A robot pedestal stands on two portals, and each corner of a portal needs a piece that leads the load from the level beam into the upright leg. Beam and leg are 127 mm square tubes with 6.35 mm walls. Taking the end of the beam's centre line as datum, the leg's centre line begins 200 mm further out and 200 mm lower. A level 101.6 mm square tie, two of its sides level and two upright, meets the inner side face, centred 138 mm out and 138 mm down, and one knee in four carries a small cable stud outside. The leg pushes up with as much as 15 kN in hard stops, in a hall that is washed down; 1,600 are needed a year.

The knee runs straight at 45°, so it turns the load in two equal steps. I saw it from the same 127 x 6.35 mm S235 tube as its neighbours. Walls then meet walls all round, and the welds need no filler plates.

Each joint turns 45°, so both ends are mitred at 22.5° and match an equal mitre on the neighbour. The mitres lean opposite ways. The centre line measures 200 × √2 = 283 mm, the outer side 335 mm and the inner side 230 mm.

With the foot taken as a hinge, the upper joint bends with 15 kN × 0.2 m = 3.0 kN m. The tube's section modulus is 111 cm³ with its rounded corners, which gives 27 MPa. That is low for S235 and leaves room for the welds. The side faces stay plain, so the stud can be welded straight on. The bare tie can't: its square stands at 45° on the sloping knee, and two of its corners reach 67 mm from the knee's centre line, 16 mm past the flat of the face and 3 mm past the tube's edge, where a weld finds no wall. Its sides must stay level and upright, so it can't be turned to fit the flat. I therefore ask the tie's designer to close each end with a 10 mm S235 plate, 114.3 mm square with 19 mm corner radii and its sides along the tie's, and to shorten the tube by 10 mm at each end. The plate stands out 6.35 mm round the tie, enough for a 5 mm fillet weld all round. On the knee, fillets run along the plate's edges where they cross the flat; under its two overhanging corners the weld fills the groove along the knee's rounded edges. The plate ends 12 mm short of the mitre joint with the leg. The tie's model still lacks both plates and the shorter tube.

CAD program (build123d, mm):

```python
"""Portal knee, drawn upright: Z runs along its centre line from the leg's end to the beam's, and X points to the longer, outer side."""

import math
from collections import namedtuple
from build123d import *

LEAD_IN = 0.5
PITCH = {3: 0.5, 4: 0.7, 5: 0.8, 6: 1, 8: 1.25, 10: 1.5, 12: 1.75, 16: 2, 20: 2.5, 24: 3}
PX = (1, 0, 0)
PY = (0, 1, 0)


def polar(r, degrees, about=(0, 0)):
    return (about[0] + r * math.cos(math.radians(degrees)), about[1] + r * math.sin(math.radians(degrees)))


TUBE = 127
TUBE_WALL = 6.35
KNEE_DROP = 200


def belt(circles):
    """The face inside a belt laid anticlockwise round circles (x, y, r); a negative r is a hollow."""
    runs = []
    for (x0, y0, r0), (x1, y1, r1) in zip(circles, circles[1:] + circles[:1]):
        heading = math.degrees(math.atan2(y1 - y0, x1 - x0) - math.asin((r1 - r0) / math.hypot(x1 - x0, y1 - y0)))
        runs.append((polar(r0, heading - 90, (x0, y0)), polar(r1, heading - 90, (x1, y1)), heading))
    edges = []
    for (x, y, r), before, after in zip(circles, runs[-1:] + runs, runs):
        turn = (after[2] - before[2]) % 360 - 360 * (r < 0)
        if r:
            edges.append(Edge.make_three_point_arc(before[1], polar(r, before[2] + turn / 2 - 90, (x, y)), after[0]))
        edges.append(Edge.make_line(after[0], after[1]))
    return Face(Wire(edges))


def oblong(x0, y0, x1, y1, r):
    return belt([(x0 + r, y0 + r, r), (x1 - r, y0 + r, r), (x1 - r, y1 - r, r), (x0 + r, y1 - r, r)])


def panel(size, r):
    return oblong(-size[0] / 2, -size[1] / 2, size[0] / 2, size[1] / 2, r)


def seat(point, way):
    """The plane of a finished face at a point; way leads out of the metal."""
    normal = Vector(way).normalized()
    across = Vector(PY if abs(normal.X) > 0.99 else PX)
    return Plane(point, x_dir=across - normal * across.dot(normal), z_dir=normal)


def tap_drill(cut):
    """Diameter and depth of the hole under a thread."""
    pitch = cut.pitch or PITCH[cut.d]
    return round(cut.d - pitch + 0.01, 1), cut.depth + math.ceil(2 * pitch)


def reamer_drill(cut):
    """Diameter and depth of the hole that is drilled for a reamer."""
    return cut.d - (0.2 if cut.d < 13 else 0.5), cut.depth


def cutter(cut):
    """The room that a feature clears."""
    if cut.kind == "flat":
        return Solid.extrude(panel(cut.d, 9.5), (0, 0, cut.depth + 1))
    if cut.kind == "gaps":
        middles = [Edge.make_circle((cut.d + cut.rough) / 4, Plane.XY, *arc) for arc in cut.arcs]
        return Compound([Solid.extrude(Face(middle.offset_2d((cut.d - cut.rough) / 4)), (0, 0, -cut.depth)) for middle in middles])
    r, deep = cut.d / 2, -cut.depth
    point = lambda radius, z: [(radius, z), (0, z - 0.6 * radius)]
    if cut.kind == "face":
        profile = [(0, 1 - deep), (r, 1 - deep), (r, 0), (0, 0)]
    elif cut.kind == "bore":
        profile = [(0, 0), (r + LEAD_IN, 0), (r, -LEAD_IN), (r, deep), (0, deep)]
    elif cut.kind == "ream":
        profile = [(0, 0), (r, 0), (r, deep), *point(reamer_drill(cut)[0] / 2, deep)]
    elif cut.kind == "tap":
        core, drilled = tap_drill(cut)
        profile = [(0, 0), (r, 0), (r, deep), (core / 2, deep), *point(core / 2, -drilled)]
    elif cut.kind == "drill":
        profile = [(0, 0), (r, 0), *point(r, deep)]
    elif cut.kind == "channel":
        profile = [(cut.rough / 2, 0), (r, 0), (r, deep), (cut.rough / 2, deep)]
    else:
        profile = [(0, 0), (r, 0), (r, deep), (0, deep)]
    return Solid.revolve(Face(Wire.make_polygon([(x, 0, z) for x, z in profile])), 360, Axis.Z)


def machine(cuts):
    for cut in cuts.values():
        tool = cutter(cut)
        add([tool.moved(seat(spot, cut.way).location) for spot in cut.spots], mode=Mode.SUBTRACT, clean=False)


Sawn = namedtuple("Sawn", "w h wall length mitres", defaults=((0, 0),))
MITRE = 22.5
PORTAL_KNEE = Sawn(TUBE, TUBE, TUBE_WALL, KNEE_DROP * math.sqrt(2), (-MITRE, MITRE))
tube = PORTAL_KNEE
cuts = {}

with BuildPart() as piece:
    with BuildSketch(Plane.XY.offset(-tube.w)):
        RectangleRounded(tube.w, tube.h, 2 * tube.wall)
        RectangleRounded(tube.w - 2 * tube.wall, tube.h - 2 * tube.wall, tube.wall, mode=Mode.SUBTRACT)
    extrude(amount=tube.length + 2 * tube.w)
    split(bisect_by=Plane(Rot(0, -tube.mitres[0], 0)), keep=Keep.TOP)
    split(bisect_by=Plane(Pos(0, 0, tube.length) * Rot(0, -tube.mitres[1], 0)), keep=Keep.BOTTOM)
    machine(cuts)

result = piece.part
```
